- Closes one end of a metal powder hopper and takes the lifting bar when the full hopper is carried.
- Heights are from the top of the base flange, widths from the centre plane.
- Side walls, outside: 14 mm from the centre up to a height of 14 mm, then sloping to 100 mm at 119 mm, then upright to the rim at 419 mm.
- Base flange: 38 mm to each side of the centre.
- A shutter, 23.6 mm wide and 2 mm thick, slides out through this part along the flange. Its 32 mm wide heads must stop here.
- Lifting bar: up to 80 mm wide and 25 mm high, passing above the lid.
- Full hopper: 115 kg on two ends, so about 560 N each.
- Vacuum, 589 mm of headroom, 48 a year.

A flat plate can do all of this, so I cut it by laser from 2 mm 304 and bend nothing. The outline reaches past the side walls everywhere, by 2 mm along the upright part and by more below, which gives the weld a ledge. The foot is 70 mm wide on the flange. A notch 24 × 2.2 mm lets the shutter through with 0.2 mm to spare, and stops its 32 mm heads. Above the rim an ear 120 mm wide rises 60 mm, with a slot of 84 × 30 mm for the bar. The strip over the slot is 18 mm high. As a clamped beam under an evenly spread 560 N it sees about 36 MPa. Corner radii of 12 mm would stop the largest bar: 40 mm from the centre the slot would be only 19.3 mm high, and a square-edged bar of 80 × 25 mm needs 25 mm there. So the slot's corners have 2 mm radii, and the bar goes through and lies flat under the strip. Even if such a corner trebles the 36 MPa, that makes 108 MPa, about half of the 205 MPa at which 304 yields.

The model, in build123d:

```python
"""Hopper end. z = 0 lies 41 mm below the top of the base flange, y = 0 at the middle of the hopper's length."""

import math
from build123d import *

XP = (1, 0, 0)
YP = (0, 1, 0)
UP = (0, 0, 1)
ADD = Mode.ADD
CUT = Mode.SUBTRACT
SHEET = 2


def both(size, centre=0):
    return (centre - size, centre + size)


DOSER_HALF = 35
HOPPER_Y, HOPPER_FLANGE_T = 140, 6
HOPPER_WALL = [(14, DOSER_HALF + HOPPER_FLANGE_T), (14, 55), (100, 160), (100, 460)]  # x, z of its outside: 20 litres
HOPPER_EAR = (60, 60)
SHUTTER_W = 23.6


def block(xs, ys, zs, mode=ADD):
    with Locations((sum(xs) / 2, sum(ys) / 2, sum(zs) / 2)):
        Box(abs(xs[1] - xs[0]), abs(ys[1] - ys[0]), abs(zs[1] - zs[0]), mode=mode)


def rounded(points, closed):
    """Lines and arcs through (point, corner radius)."""
    corners = []
    for k, (p, r) in enumerate(points):
        if not r:
            corners.append([p])
            continue
        a, b = (points[k - 1][0] - p).normalized(), (points[(k + 1) % len(points)][0] - p).normalized()
        half = math.acos(a.dot(b)) / 2
        corners.append([p + a * (r / math.tan(half)), p + (a + b).normalized() * (r / math.sin(half) - r), p + b * (r / math.tan(half))])
    edges = []
    for k, corner in enumerate(corners):
        if len(corner) == 3:
            edges.append(Edge.make_three_point_arc(*corner))
        if closed or k < len(corners) - 1:
            edges.append(Edge.make_line(corner[-1], corners[(k + 1) % len(corners)][0]))
    return Wire(edges)


def outline(*points):
    """A sketch through (u, v) or (u, v, corner radius)."""
    return Face(rounded([(Vector(*p[:2]), p[2] if len(p) > 2 else 0) for p in points], closed=True))


def oblong(us, vs, r=0):
    return outline((us[0], vs[0], r), (us[1], vs[0], r), (us[1], vs[1], r), (us[0], vs[1], r))


def prism(sketch, axis, span, mode=ADD):
    """Extrudes a sketch along an axis; its u, v are y, z (X), x, z (Y) or x, y (Z)."""
    plane, way = {"X": (Plane.YZ, XP), "Y": (Plane.XZ, YP), "Z": (Plane.XY, UP)}[axis]
    extrude(sketch.moved(Pos(Vector(way) * min(span)) * plane.location), amount=abs(span[1] - span[0]), dir=way, mode=mode)


(_, foot), _, (wide, knee), (_, rim) = HOPPER_WALL
half = [(DOSER_HALF, foot), (wide + 2, knee), (wide + 2, rim), (HOPPER_EAR[0], rim), (HOPPER_EAR[0], rim + HOPPER_EAR[1], 15)]
with BuildPart() as end:
    prism(outline(*half, *[(-x, *rest) for x, *rest in half[::-1]]), "Y", (HOPPER_Y, HOPPER_Y + SHEET))
    prism(oblong(both(42), (rim + 12, rim + 42), 2), "Y", both(SHEET, HOPPER_Y), CUT)  # for the trolley's lifting bar, which has square edges
    block(both(SHUTTER_W / 2 + 0.2), both(SHEET, HOPPER_Y), (foot, foot + SHEET + 0.2), CUT)

result = end.part
```
